- One half of a cardan joint between a cylinder's rod and a tilting table. It also turns about its own shaft in the table's bearings.
- Datum: the joint's pin axis, with distances along the shaft.
- Joint: a 10 mm pin, 52 mm long, crosses a steel block about 19 mm wide. A 1.5 mm thrust washer, 20 mm across, lies on each side of the block. The pin turns in dry bushes 10 x 12 x 15 mm.
- The rod's fork is 44 mm wide inside. The joint turns by up to 47° each way about this pin, and folds by up to 96° about the block's other axis, with this piece inside the fork.
- Table side: housing face at 54; seal for a 32 mm shaft from 54.5 to 61.5; taper bearings with 25 mm bores from 63 to 78 and 91 to 106; lock nut M25 x 1.5 up to 113; cover at 120.
- Force: 4.5 kN in work, 12.5 kN peak, up to square to the shaft; all of it can run along the pin.
- Outdoors. 120 a year.

Bending where the shaft enters the first bearing decides the material. At peak, 12,500 N × 63 mm on a 25 mm journal gives about 510 MPa. Mild steel would yield, so the yoke is quenched and tempered 42CrMo4, turned from bar, with the fork milled and the journal ground.

The shaft steps from 32 mm at the seal to 25 mm at the bearings and ends at 114 mm, inside the cover. A sharp inner corner at the step, at 63 mm, would lie just where the bending is greatest, and a fatigue crack could start there. So this corner has a 0.5 mm radius, which the bearing's own 0.6 mm corner clears.

The two ears leave a 22 mm gap for block and washers. They are 16 mm thick, because the force along the pin bends them outward: 12.5 kN × 29 mm makes about 460 MPa at peak. Across, they are only 20 mm wide, which leaves room for the swing inside the rod's fork. A 3 mm radius eases their roots.

The 12 mm eyes have mouths countersunk to 14.5 mm, so the bushes can be pressed in from outside, last.

The part in build123d (millimetres):

```python
"""Yoke."""

from build123d import *

TAPER_PRESS = 0.015
SWIVEL_JOURNAL = 25
SWIVEL_NECK = 32
JOURNAL_ROOT = 0.5  # radius at the journal's shoulder; the bearing's 0.6 mm corner clears it
SWIVEL_FRONT, SWIVEL_REAR = 9, 16  # from the housing's faces to the inner rings
SEAL_W = 7
UPPER = dict(gap=54, length=68, half=29.5, centre=30, bevel=7, wing=47, wing_t=13, bolt=8, bolt_x=37, bolt_z=(12, 46))
YOKE = dict(d=54, gap=22, eye=12, hub_to=52, bevel=2)
FORK_THROAT = 32
FORK_SHOULDER = 33
FORK_EAR_R = 10
FORK_ROOT = 3
YOKE_MOUTH = 14.5
ALONG_X = Rot(0, 90, 0)
ENDS_X = [ALONG_X, Rot(0, -90, 0)]


def section(*corners):
    """Half section of a round piece from (radius, z) corners; a third number is that corner's chamfer."""
    points = []
    for k, (r, z, *size) in enumerate(corners):
        here = Vector(r, z)
        points += [here + (Vector(*other[:2]) - here).normalized() * size[0] for other in (corners[k - 1], corners[(k + 1) % len(corners)])] if size else [here]
    with BuildSketch(Plane.XZ) as half:
        Polygon(*points, align=None)
    return half.sketch


def ring(inner, outer, z0, z1):
    return section((inner / 2, z0), (outer / 2, z0), (outer / 2, z1), (inner / 2, z1))


def groove(root, z0, z1):
    """An outside groove or thread relief."""
    revolve(ring(root, root + 10, z0, z1), Axis.Z, mode=Mode.SUBTRACT)


def shaft_relief(size):
    end = size["gap"] + size["length"] - SWIVEL_REAR - 1
    return (SWIVEL_JOURNAL - 2.3, end - 3, end)


def shaft_end(size):
    return size["gap"] + size["length"] - SEAL_W - 1


def shaft_journal(size):
    return (SWIVEL_JOURNAL + TAPER_PRESS, size["gap"] + SWIVEL_FRONT, shaft_relief(size)[1])


def shaft_corners(size):
    """Seal seat, journal and lock nut thread of a swivel's shaft."""
    (d, shoulder, relief), end = shaft_journal(size), shaft_end(size)
    return [(SWIVEL_NECK / 2, shoulder, 1), (d / 2, shoulder), (d / 2, relief), (SWIVEL_JOURNAL / 2, relief), (SWIVEL_JOURNAL / 2, end, 1), (0, end)]


def fork_head(size):
    """Two narrow ears on a round hub."""
    d, hub_to = size["d"], size["hub_to"]
    with BuildPart() as head:
        with BuildSketch(Plane.YZ.offset(-d)) as side:
            Circle(FORK_EAR_R)
            Rectangle(2 * FORK_EAR_R, FORK_SHOULDER, align=(Align.CENTER, Align.MIN))
            with Locations((0, FORK_SHOULDER)):
                Rectangle(2 * d, hub_to, align=(Align.CENTER, Align.MIN))
            fillet([v for v in side.vertices() if abs(v.Y - FORK_SHOULDER) < 0.01 and abs(v.X) < d / 2], FORK_ROOT)
            Circle(size["eye"] / 2, mode=Mode.SUBTRACT)
        extrude(amount=2 * d)
        with BuildSketch(Plane.XZ.offset(-d / 2)):
            RectangleRounded(size["gap"], 2 * FORK_THROAT, FORK_ROOT)
        extrude(amount=d, mode=Mode.SUBTRACT)
        revolve(section((0, -d), (d / 2, -d), (d / 2, hub_to, size["bevel"]), (0, hub_to)), Axis.Z, mode=Mode.INTERSECT)
    return head.part


with BuildPart() as yoke:
    add(fork_head(YOKE))
    revolve(section((0, YOKE["hub_to"]), (SWIVEL_NECK / 2, YOKE["hub_to"]), *shaft_corners(UPPER)), Axis.Z)
    journal, shoulder, _ = shaft_journal(UPPER)
    fillet([e for e in yoke.edges().filter_by(GeomType.CIRCLE) if abs(e.radius - journal / 2) < 0.01 and abs(e.center().Z - shoulder) < 0.01], JOURNAL_ROOT)
    groove(*shaft_relief(UPPER))
    with Locations(*[end * Pos(0, 0, YOKE["d"] / 2) for end in ENDS_X]):
        CounterSinkHole(YOKE["eye"] / 2, YOKE_MOUTH / 2, YOKE["d"] / 2, 90)

result = yoke.part
```
